All cables of a bench-top robot enter through one face of its base, and this part closes that face round the sockets. Positions are (y, z) in mm: y from the arm's turning axis, z from the foot.

- The flat face is centred on y = -29.5, 107 mm wide at the foot, 105.3 at the top and 60 high, with top corners of 7 mm radius.
- M3 threads in it: (-78.8, 7), (-78.8, 36), (19.8, 7), (19.8, 36).
- Sockets pass through, width x height: power 15 x 15 at (-65, 17.6); encoder 12 x 13 at (-29, 16.6); network 16 x 13.5 at (-12.7, 16.9) and (6.4, 16.9); terminals 36.5 x 13 at (-56, 48.2) and (-17, 48.2); stop 8.5 x 13 at (10, 48.2).
- A snap-in rocker switch, body 12.7 wide x 19 high, sits at (-46.5, 24).
- The sockets are soldered to boards and must not be strained.
- Quantity: 2,500 yearly, used indoors.

The sockets are held by their boards, so this sheet must never push on them. Every socket opening is 1 mm larger than its socket, 0.5 mm a side, which takes up the stack of boards, standoffs and casting. The rocker is the exception: it hangs in the sheet, so its opening is a close 12.9 x 19.2 mm.

Those clearances leave narrow bars, 1.3 mm between encoder and network socket and 1.5 mm between the two long terminals. I laser-cut 1.5 mm 5052, because punching would bend such bars. They carry no load once the panel is screwed down.

The outline is 105 x 58 mm with 6 mm corners, so it stays inside the tapering face and 1 mm above the foot. Four 3.4 mm holes take the M3 screws. Tumbling takes off the burrs.

CAD program (CadQuery, mm):

```python
"""Connector panel, drawn lying on its outer face: x and y here are the brief's y and z."""

import cadquery as cq

CLEAR = {2.5: 2.9, 3: 3.4, 4: 4.5, 5: 5.5, 6: 6.6}
BOARD_T = 1.6
PILLAR_L = 30
BASE_R = 51.5
BASE_L = 162
BASE_Y = BASE_R - BASE_L / 2
PANEL_T = 1.5
PANEL_W = 105
PANEL_H = 58
PANEL_Z = 30
PANEL_SCREWS = [(BASE_Y + side * 49.3, z) for side in (-1, 1) for z in (7, 36)]
LID_Z = 0.5
STANDOFF_L = 8
LOWER_Z = LID_Z + STANDOFF_L
UPPER_Z = LOWER_Z + BOARD_T + PILLAR_L
INLET = dict(ys=[-65], w=15, h=15, z=LOWER_Z + BOARD_T)
ENCODER_PORT = dict(ys=[-29], w=12, h=13, z=LOWER_Z + BOARD_T)
NETWORK = dict(ys=[-12.7, 6.4], w=16, h=13.5, z=LOWER_Z + BOARD_T)  # RJ45 HR911105A
IO_PORT = dict(ys=[-56, -17], w=36.5, h=13, z=UPPER_Z + BOARD_T)
STOP_PORT = dict(ys=[10], w=8.5, h=13, z=UPPER_Z + BOARD_T)
ROCKER_Y = -46.5
ROCKER_Z = 24


panel = (
    cq.Workplane("XY", origin=(BASE_Y, PANEL_Z, 0))
    .rect(PANEL_W, PANEL_H)
    .extrude(PANEL_T)
    .edges("|Z")
    .fillet(6)
)

for port in (INLET, ENCODER_PORT, NETWORK, IO_PORT, STOP_PORT):
    panel = panel.cut(
        cq.Workplane("XY")
        .pushPoints([(y, port["z"] + port["h"] / 2) for y in port["ys"]])
        .rect(port["w"] + 1, port["h"] + 1)
        .extrude(PANEL_T)
    )

panel = panel.cut(
    cq.Workplane("XY").center(ROCKER_Y, ROCKER_Z).rect(12.9, 19.2).extrude(PANEL_T)
)
panel = panel.cut(
    cq.Workplane("XY").pushPoints(PANEL_SCREWS).circle(CLEAR[3] / 2).extrude(PANEL_T)
)

result = panel
```
